The outer face of a robotic mower's front wheel. Styling wants the look of an open five-spoke wheel. Distances count outboard from the middle of the tread.

- Rim: its web's outer face lies at 8 mm. Five holes for 2.9 mm screws, driven from inboard, lie on a circle of 52 mm radius. The barrel ends at 18.5 mm, with a radius of 86.7.
- The tyre ends at 18.5 mm too, and must not creep off outward.
- In the middle, a washer 20 mm across and a screw head reach 17.8 mm and must stay reachable.
- A separate cap closes the middle. Its two spring legs are 23.6 mm across and its barbs 25, and it grips a thickness of 7.4 mm.
- Nothing may stand more than 27 mm out.
- Sun, stones, walls scraped in passing.
- Two per mower, 60,000 a year.

Sun and scraping call for a weatherproof plastic coloured right through, so I mould it in grey ASA and leave it unpainted.

The disc has a radius of 88.5 mm, nearly 2 more than the rim. Its edge stands 0.2 mm off the tyre's side and so keeps the tyre from creeping outward. The outside reaches 24.1 mm, at a raised ring near the edge that meets a kerb before the flat face does.

The five windows are funnels. Each has a wide mouth that slopes down to a narrower slot, which gives the depth of spokes from a cover only about 16 mm deep. Their walls are about 1 mm thick at the thinnest, beside the slot, and up to about 2.6 mm where they join the face, which they stiffen.

Five bosses between the windows reach down to the rim's web and take the screws from behind, so none shows. The hub has a 23.9 mm bore, which passes the washer. It is about 7.2 mm long, so the cap's barbs snap behind it.

CAD program (FreeCAD, mm):

```python
"""Wheel cover."""

import math
import FreeCAD as App
import Part
from FreeCAD import Vector

SMALL_PILOT = 2.3
SMALL_BOSS = 6.0
LEAST_DRAFT = 0.6
TYRE_W = 37.0
COVER_SCREW_R, COVER_PHASE = 52.0, 45.0
ORIGIN, AXIS = Vector(0, 0, 0), Vector(0, 0, 1)


def slope(degrees):
    return math.tan(math.radians(degrees))


def polar(r, degrees):
    return r * math.cos(math.radians(degrees)), r * math.sin(math.radians(degrees))


def circle_of(r, count, first=0):
    return [polar(r, first + 360 * k / count) for k in range(count)]


def outline(corners, by=0.0, z=0.0):
    """A closed convex outline through corners (x, y, radius), anticlockwise, drawn inward by a distance."""
    spots, arcs = [Vector(x, y, z) for x, y, _ in corners], []
    for k, corner in enumerate(corners):
        come = (spots[k] - spots[k - 1]).normalize()
        go = (spots[(k + 1) % len(spots)] - spots[k]).normalize()
        turn = come.getAngle(go)
        left = AXIS.cross(come + go).normalize()
        tip = spots[k] + left * (by / math.cos(turn / 2))
        r = max(corner[2] - by, 0.3)
        leg, rise = r * math.tan(turn / 2), r / math.cos(turn / 2) - r
        arcs.append((tip - come * leg, tip + left * rise, tip + go * leg))
    edges = []
    for arc, following in zip(arcs, arcs[1:] + arcs[:1]):
        edges.append(Part.Arc(*arc).toShape())
        edges.append(Part.LineSegment(arc[-1], following[0]).toShape())
    return Part.Wire(edges)


def turned(profile):
    """A profile of (radius, z) revolved about the Z axis."""
    points = [Vector(r, 0, z) for r, z in profile]
    return Part.Face(Part.makePolygon(points + points[:1])).revolve(ORIGIN, AXIS, 360)


def boss(d, root, tip, draft=1.0):
    """A round boss, d across at its tip, that widens toward its root by its draft."""
    return turned([(0, root), (d / 2 + abs(tip - root) * slope(draft), root), (d / 2, tip), (0, tip)])


def pilot(mouth, end, lead=0.3):
    """The drafted hole for a thread-forming screw, with a lead-in chamfer at its mouth."""
    r = (SMALL_PILOT + 0.1) / 2
    return turned([(0, mouth), (r + lead, mouth), (r, mouth + lead),
                   (r - (end - mouth) * slope(LEAST_DRAFT), end), (0, end)])


def screw_boss(root, tip, depth=11.5):
    """A boss with its pilot hole, which starts at its tip."""
    return boss(SMALL_BOSS, root, tip, LEAST_DRAFT).cut(pilot(tip, tip + depth))


RIM_WEB = 5.0


def cover_screws():
    return circle_of(COVER_SCREW_R, 5, COVER_PHASE + 36)


COVER_Z, FUNNEL_Z = 23.5, 13.0


def cover_funnel(grow=0.0):
    """One of the five windows: a wide mouth that slopes down to a slot along one side."""
    mouth = [(26, -8.5, 1), (76.5, -21, 1.5), (80.5, 0, 70), (76.5, 21, 1.5), (26, 8.5, 1)]
    slot = [(29, -3, 1), (73, -3, 1.5), (74, 7.5, 30), (72, 18, 1.5), (29, 7.5, 1)]
    return Part.makeLoft([outline(slot, -grow, FUNNEL_Z),
                          outline(mouth, -grow * 0.8, COVER_Z + 0.1 - grow * 1.1)], True, True)


def cover_funnels(grow=0.0):
    funnel = cover_funnel(grow)
    return [funnel.rotated(ORIGIN, AXIS, COVER_PHASE + 72 * k) for k in range(5)]


def cover_disc():
    return turned([(0, 0), (88.5, 0), (88.5, TYRE_W / 2 + 0.2), (88, COVER_Z - 1.5), (86.2, COVER_Z - 0.8), (85.6, COVER_Z + 0.6),
                   (83.6, COVER_Z + 0.6), (83, COVER_Z - 0.8), (81.5, COVER_Z), (28, COVER_Z - 1.5), (25, COVER_Z - 1.5), (23, COVER_Z),
                   (0, COVER_Z + 0.5)])


backs = cover_funnels(2)
screw = screw_boss(COVER_Z, RIM_WEB + 3, 12)
backs += [screw.translated(Vector(x, y, 0)) for x, y in cover_screws()]
backs.append(boss(28, COVER_Z, COVER_Z - 7))

room = turned([(0, -1), (90, -1), (90, TYRE_W / 2 + 0.2), (86.2, TYRE_W / 2 + 0.2), (86, COVER_Z - 3), (81, COVER_Z - 2.4), (28, COVER_Z - 3.8),
               (0, COVER_Z - 2.5)])
room = room.cut(backs)

cover = cover_disc().cut(room)
cover = cover.cut(cover_funnels())
cover = cover.cut(turned([(0, COVER_Z - 7), (11.97, COVER_Z - 7), (11.97, COVER_Z - 4.2), (12.9, COVER_Z + 1), (0, COVER_Z + 1)]))

result = cover
Part.show(result)
```
